Inside a pool robot's dry box a 37 mm gear motor lies on its side and has to be held against its own stall torque of 1.2 N m. Take the middle of the gearbox, on the motor's front face, as datum. The face has six M3 threads evenly spaced on a 31 mm circle, two of them level with the datum, and a 12 mm boss round the shaft, 7 mm to one side on the right-hand motor and to the other on the left-hand one. The box offers two screw bosses for 3.5 mm screws, 21.5 mm below the datum, 23 mm to each side and 14.5 mm behind the face. In front, the box's wall is only 4.4 mm from the motor's face at the lower screws, whose heads are 2.4 mm high. Both sides should use the same piece; 40,000 a year.

An angle of sheet steel fits the narrow gap. At 1.5 mm thick, plate and screw heads take 3.9 of the 4.4 mm. Galvanised sheet is enough in a dry box, and at this number a compound die pierces and blanks it before one bend.

A slot 12.4 mm wide takes the boss on either side, so one piece serves both motors. Four of the motor's threads are used. At stall each of those screws carries about 19 N (1.2 N m over four at 15.5 mm), and the two foot screws, 46 mm apart, react with 26 N.

The foot runs back under the motor with 1.5 mm to spare. The upright is 38 mm wide. The foot widens to 55 mm only from 7 mm behind the face, clear of the bend, so that its holes lie outside the motor and a driver reaches them from above.

The part in OpenSCAD (millimetres):

```openscad
// Motor bracket.

$fn = 96;

eps = 0.01;

CLEAR_D = 3.9;
M3_CLEAR_D = 3.4;
SIDES = [-1, 1];
TYRE_R = 85;
AXLE_Z = TYRE_R;
DRIVE_X = 106.5;
DRIVE_OFF = 7;
DRIVE_PCD = 31;
DRIVE_BOSS_D = 12;
BRACKET_T = 1.5;
BRACKET_Z = 63.5;
BRACKET_W = 38;
BRACKET_FOOT = 20;
BRACKET_SCREW_X = 92;
BRACKET_SCREW_Y = 23;
BRACKET_RISE = AXLE_Z - BRACKET_Z;
BRACKET_TOP = 19;
BRACKET_NECK = 7;
DRIVE_HOLES = [for (a = [60, 120, 240, 300]) polar(DRIVE_PCD / 2, a)];

function polar(r, degrees) = r * [cos(degrees), sin(degrees)];
function xy(p) = [p[0], p[1]];
function unit(v) = v / norm(v);

// Points of the arc that rounds corner p between its neighbours a and b.
function arc(a, p, b, r) =
    let (
        u = unit(a - p),
        v = unit(b - p),
        half = acos(u * v) / 2,
        centre = p + unit(u + v) * r / sin(half),
        start = p + u * r / tan(half) - centre,
        from = atan2(start[1], start[0]),
        sweep = (cross(u, v) < 0 ? 1 : -1) * (180 - 2 * half),
        steps = ceil($fn * abs(sweep) / 360)
    )
    [for (i = [0 : steps]) centre + polar(r, from + sweep * i / steps)];

// A flat face through points; a third value rounds that corner.
module profile(points) {
    n = len(points);
    polygon([
        for (i = [0 : n - 1])
            let (p = points[i])
            each len(p) > 2
                ? arc(xy(points[(i + n - 1) % n]), xy(p), xy(points[(i + 1) % n]), p[2])
                : [p]
    ]);
}

// Outline of the bracket's foot as (x, z), from z inward.
function bracket_foot(z) =
    let (neck = -BRACKET_NECK, wide = BRACKET_SCREW_Y + 4.5, end = -BRACKET_FOOT)
    [
        [BRACKET_W / 2, z], [BRACKET_W / 2, neck, 1],
        [wide, neck - 3, 2], [wide, end, 2],
        [-wide, end, 2], [-wide, neck - 3, 2],
        [-BRACKET_W / 2, neck, 1], [-BRACKET_W / 2, z]
    ];

// Section of the bend about its axis, running a little into the plate and the foot.
module bend_section(t) {
    intersection() {
        difference() {
            circle(2 * t);
            circle(t);
        }
        translate([-3 * t, 0]) square(3 * t);
    }
    translate([-eps, t]) square([1 + eps, t]);
    translate([-2 * t, -1]) square([t, 1 + eps]);
}

// z = 0 is the motor's face, with the origin on the middle of its gearbox.
module motor_bracket() {
    t = BRACKET_T;
    low = -BRACKET_RISE;
    difference() {
        union() {
            linear_extrude(t)
                profile([
                    [-BRACKET_W / 2, low + 2 * t], [BRACKET_W / 2, low + 2 * t],
                    [BRACKET_W / 2, BRACKET_TOP, 6], [-BRACKET_W / 2, BRACKET_TOP, 6]
                ]);
            translate([0, low + t, 0])
                rotate([90, 0, 0])
                    linear_extrude(t) profile(bracket_foot(-t));
            translate([0, low + 2 * t, -t])
                rotate([90, 0, 90])
                    linear_extrude(BRACKET_W, center = true) bend_section(t);
        }
        translate([0, 0, -eps])
            linear_extrude(t + 2 * eps) {
                hull()
                    for (s = SIDES)
                        translate([s * DRIVE_OFF, 0]) circle(d = DRIVE_BOSS_D + 0.4);
                for (p = DRIVE_HOLES)
                    translate(p) circle(d = M3_CLEAR_D);
            }
        for (s = SIDES)
            translate([s * BRACKET_SCREW_Y, low + t + eps, BRACKET_SCREW_X - DRIVE_X])
                rotate([90, 0, 0])
                    cylinder(d = CLEAR_D, h = t + 2 * eps);
    }
}

motor_bracket();
```
